- Task: hang a diaphragm pump of about 0.28 kg beside the sump of a drone's spray tank.
- Datum: the tank's centre line for x and y; heights from the faces of the tank's two fixing inserts, which look down.
- Inserts: M4, at (±18, −24), each up to 1 mm off sideways.
- Pump: upright, its axis at y = −89. Its flat back, 62 mm wide, stands at y = −64, with M3 threads at x = ±26.5 and heights 18 and 29.
- The pump stands in a recess of the tank, 66 mm wide, whose rear wall is at y = −56. M3 screw heads, 3 mm high, need room there.
- An outlet fitting begins at y = 0.
- Landings at twice the weight; vibration, spray and chemicals.
- 200 a year.

Pump back and tank floor stand at right angles, so one bent sheet joins them. It is laser-cut from 3 mm 5052-H32, which bends well and resists the wet, with an inner radius of 3 mm.

The level leaf runs from y = −64 to −4 under the inserts and stops 4 mm before the outlet. The upright leaf rises to height 34 behind the pump's back and has four 3.4 mm holes. Behind it 5 mm remain to the recess's wall, enough for the 3 mm heads. At 62 mm wide it matches the pump and clears the recess by 2 mm a side.

Twice the pump's weight is 5.4 N, 65 mm from the M4 screws: 0.35 N m, or about 5 MPa across the slots. Thickness therefore serves stiffness. The M4 holes are slots with 2 mm of travel along x, which take up the inserts' scatter.

CAD program (CadQuery, mm):

```python
"""Pump bracket. z = 0 is the level leaf's underside, 3 mm below the inserts' faces; TANK_Z and PUMP_Z count from the axis of the drone's arms."""

import cadquery as cq

CLEAR = {2.5: 2.8, 3: 3.4, 4: 4.5}  # clearance holes
TANK_Z = -109
TANK_H = 161
INSERT_PROUD = 1  # their flanges stand on the wall, so that every screw clamps metal to metal
SUMP_INSERTS = ((-18, -24), (18, -24))
TANK_FLOAT = 2
PUMP_Y = -89
PUMP_Z = -270
PUMP_FEET = [(sx * 26.5, z) for z in (17, 28) for sx in (-1, 1)]
PUMP_BACK = 25
BRACKET_T, BRACKET_W, BRACKET_TO, BRACKET_TOP = 3, 62, -4, 33
BRACKET_BACK = PUMP_Y + PUMP_BACK
BRACKET_Z = TANK_Z - TANK_H - INSERT_PROUD - BRACKET_T
BRACKET_HOLES = [(x, z + PUMP_Z - BRACKET_Z) for x, z in PUMP_FEET]
BRACKET_H = BRACKET_TOP + PUMP_Z - BRACKET_Z

bracket = (
    cq.Workplane("YZ")
    .polyline(
        [
            (BRACKET_BACK, 0),
            (BRACKET_TO, 0),
            (BRACKET_TO, BRACKET_T),
            (BRACKET_BACK + BRACKET_T, BRACKET_T),
            (BRACKET_BACK + BRACKET_T, BRACKET_H),
            (BRACKET_BACK, BRACKET_H),
        ]
    )
    .close()
    .extrude(BRACKET_W / 2, both=True)
    .edges(cq.selectors.NearestToPointSelector((0, BRACKET_BACK + BRACKET_T, BRACKET_T)))
    .fillet(BRACKET_T)
    .edges(cq.selectors.NearestToPointSelector((0, BRACKET_BACK, 0)))
    .fillet(2 * BRACKET_T)
)
bracket = (
    bracket.copyWorkplane(cq.Workplane("XY"))
    .pushPoints(SUMP_INSERTS)
    .slot2D(TANK_FLOAT + CLEAR[4], CLEAR[4])
    .cutBlind(BRACKET_T)
)
bracket = (
    bracket.copyWorkplane(cq.Workplane("XZ", origin=(0, BRACKET_BACK, 0)))
    .pushPoints(BRACKET_HOLES)
    .circle(CLEAR[3] / 2)
    .cutBlind(-BRACKET_T)
)

result = bracket
```
